This cap closes the filler of a drone's spray tank and lets air in as the pump draws. Heights are from the neck's end.

- Neck: right-hand external thread, 96 mm over its crests, 92.8 mm at the core, 4 mm pitch, two turns, ridges 2.3 mm wide at the foot. A rubber ring lies 19 mm down.
- Flat seal: EPDM rubber of 40 Shore A, 86 mm inside, 94.4 mm outside, 2 mm thick. It stays in the cap and is squeezed to 1.6 mm.
- Air valve: snaps into a 4 mm hole in a 2.6 mm wall and hangs 6 mm below it. Its lips must stay above the liquid when the tank is brim full.
- It is turned by wet, gloved hands with about 2 N m.
- Crop chemicals and sunlight; 2,000 a year.

Polypropylene resists the chemicals and moulds well in a 2.6 mm wall. Sunlight makes the plain grade brittle, so the cap is moulded in a black one with UV stabiliser. An internal thread would need an unscrewing core, which I avoid at 2,000 a year: the cap is moulded with a plain bore and its thread is milled.

The bore is 93.6 mm and the groove's root 96.8 mm, so the thread has 0.4 mm of play for grit. Some 2.2 mm of wall remains behind it. The seal is 0.8 mm larger than the bore, and so holds itself in. At the mouth the bore is opened for 3.5 mm, to centre the cap before the thread bites. The skirt is 18 mm deep and stays clear of the rubber ring.

The valve sits in a small dome, 6 mm above the ceiling. Its lips then end level with the ceiling, 1.6 mm above the neck's end and so out of the liquid. Twelve lobes round the skirt give gloves a hold, and a raised ring with three spokes lies on top.

With 2 N m the cap doesn't close fully on a solid seal of 40 Shore A. To squeeze that to 1.6 mm takes about 0.5 N/mm² on the 950 mm² that bear on the neck, or 475 N; with friction of 0.2 at thread and seal this needs some 9 N m. I therefore ask the seal's designer for a ring of closed-cell EPDM sponge of the same size, which yields as far at 0.05 N/mm² and so at about 1 N m. The cap's shape needs no change for it, but the cap mustn't go into use with the solid ring. The full 2 N m squeezes the sponge further, to some 1.2 mm, and the valve's lips are then still that far above the neck's end.

The part in build123d (millimetres):

```python
"""Filler cap, of black UV-stabilised polypropylene; it needs a ring of closed-cell EPDM sponge."""

from math import cos, radians, sin, tan
from build123d import *

Z = Vector(0, 0, 1)
ON_BASE = (Align.CENTER, Align.CENTER, Align.MIN)
CUT = Mode.SUBTRACT
FILLER_D = 96
CAP_WALL = 2.6
FILLER_SKIRT = 18
NECK_PITCH = 4
NECK_GROOVE = 2.4
NECK_DEPTH = 1.6
NECK_PLAY = 0.4
NECK_LEAD_IN = 3.5
GROOVE_END = -3
CUTTER_D = 10
VENT_D, VENT_Z = 4, 6


def polar(r, angle):
    return r * cos(radians(angle)), r * sin(radians(angle))


def slope(angle):
    return tan(radians(angle))


def outline(points, corner=0, plane=Plane.XY):
    with BuildSketch(plane) as sketch:
        Polygon(*points, align=None)
        if corner:
            fillet(sketch.vertices(), corner)
    face = sketch.sketch.face()
    return face if face.normal_at().dot(plane.z_dir) > 0 else -face


def level(z):
    return Plane.XY.offset(z)


def pegs(places, way, d, length, draft=0, mode=Mode.ADD):
    """Round bosses or holes from each place along a way; they narrow by the draft."""
    with Locations(*[Plane(Vector(at), z_dir=way) for at in places]):
        if draft:
            return Cone(d / 2, d / 2 - length * slope(draft), length, align=ON_BASE, mode=mode).solids()
        return Cylinder(d / 2, length, align=ON_BASE, mode=mode).solids()


def peg(at, way, d, length, draft=0, mode=Mode.ADD):
    pegs([at], way, d, length, draft, mode)


def drafted(face, way, draft):
    """A face drawn along a way, with its sides leaning in by the draft."""
    prism = Solid.extrude(face, way)
    sides = [side for side in prism.faces() if abs(side.normal_at().dot(way)) < 0.01]
    return prism.draft(sides, Plane(face.center(), z_dir=way), draft) if draft else prism


def pad(points, z0, z1, corner=0, draft=0, mode=Mode.ADD):
    """An outline drawn from z0 to z1; it narrows by the draft."""
    add(drafted(outline(points, corner, level(z0)), Z * (z1 - z0), draft), mode=mode)


def turned(profile, at=(0, 0, 0), way=Z, mode=Mode.ADD):
    """A profile of (radius, length) revolved about an axis."""
    across = Plane(at, z_dir=way).x_dir
    revolve(outline(profile, 0, Plane(at, x_dir=across, z_dir=across.cross(Vector(way)))), Axis(at, way), mode=mode)


def ridge(r, rise, foot, crest, lean=0.05):
    """The section of a thread that stands on radius r."""
    sunk, half = r - rise / 3, (4 * foot - crest) / 6
    return outline([(sunk, -half), (r + rise + lean, -crest / 2), (r + rise - lean, crest / 2), (sunk, half)], 0, Plane.XZ)


def helix(r, rise, pitch, turns, place, *form):
    """The turns of a right-handed thread about the z axis of a place."""
    with BuildPart() as turn:
        sweep(ridge(r, rise, *form), Edge.make_helix(pitch, pitch, r), is_frenet=True)
    return [place * Pos(0, 0, n * pitch) * turn.part for n in range(turns)]


def screw_cap(d, skirt, lobes):
    """A cap without its thread, mouth downward and its ceiling at z = 0."""
    r, bore, lead_in = d / 2 + CAP_WALL, d / 2 + NECK_PLAY - NECK_DEPTH, NECK_LEAD_IN - skirt
    turned([(0, 0), (bore - 0.05, 0), (bore + 0.12, lead_in), (d / 2 + 0.6, lead_in), (d / 2 + 0.8, -skirt), (r + 0.3, -skirt), (r, CAP_WALL - 1), (r - 1, CAP_WALL), (0, CAP_WALL)])
    for angle in range(0, 360, 360 // lobes):
        pad([polar(r - 1, angle - 110 / lobes), polar(r + 1.8, angle - 60 / lobes), polar(r + 1.8, angle + 60 / lobes), polar(r - 1, angle + 110 / lobes)], -skirt, 1, 0, 1)


def cap_groove(skirt):
    """The height at which a cap's groove starts, on the -y side, and its turns."""
    turns = skirt // NECK_PITCH
    return GROOVE_END - turns * NECK_PITCH, turns


def groove_turns(d, skirt):
    """What a disc cutter takes from a cap; it flares the flanks a little."""
    (start, turns), root_r = cap_groove(skirt), d / 2 + NECK_PLAY
    mouth, middle, root = (NECK_GROOVE + share * CUTTER_D / d for share in (1, 0.45, 0.25))
    cutter = Pos(0, CUTTER_D / 2 - root_r, GROOVE_END) * Solid.make_cylinder(CUTTER_D / 2 + 0.04, middle, level(-middle / 2))
    return helix(root_r - NECK_DEPTH, NECK_DEPTH, NECK_PITCH, turns, Pos(0, 0, start) * Rot(0, 0, -90), mouth, root, 0) + [cutter]


def feather_edge(d, skirt):
    """The arc on which the cutter takes off the thin start of a cap's thread."""
    rise = NECK_LEAD_IN - skirt + NECK_GROOVE / 2 - cap_groove(skirt)[0]
    return Rot(0, 0, 360 * rise / NECK_PITCH - 90) * Edge.make_circle((d - CUTTER_D) / 2 + NECK_PLAY + 0.1, end_angle=55)


def cut_cap_thread(d, skirt):  # milled for want of an unscrewing core
    for turn in groove_turns(d, skirt):
        add(turn, mode=CUT)
    with BuildSketch(level(NECK_LEAD_IN - skirt)) as start:
        SlotArc(feather_edge(d, skirt), CUTTER_D)
    extrude(start.sketch, NECK_GROOVE / 2, both=True, mode=CUT)


def filler_cap_moulding():
    with BuildPart() as cap:
        screw_cap(FILLER_D, FILLER_SKIRT, 12)
        with BuildSketch(level(CAP_WALL)):
            Circle(FILLER_D / 2 - 2)
            Circle(FILLER_D / 2 - 9, mode=CUT)
            with PolarLocations(FILLER_D / 4, 3, 90):
                Rectangle(FILLER_D / 3, 9)
        extrude(amount=1)
        peg((0, 0, CAP_WALL), Z, 26, VENT_Z, 2)
        peg((0, 0, 0), Z, 21, VENT_Z, 2, CUT)
        Hole(VENT_D / 2)
    return cap.part


with BuildPart() as cap:
    add(filler_cap_moulding())
    cut_cap_thread(FILLER_D, FILLER_SKIRT)

result = cap.part
```
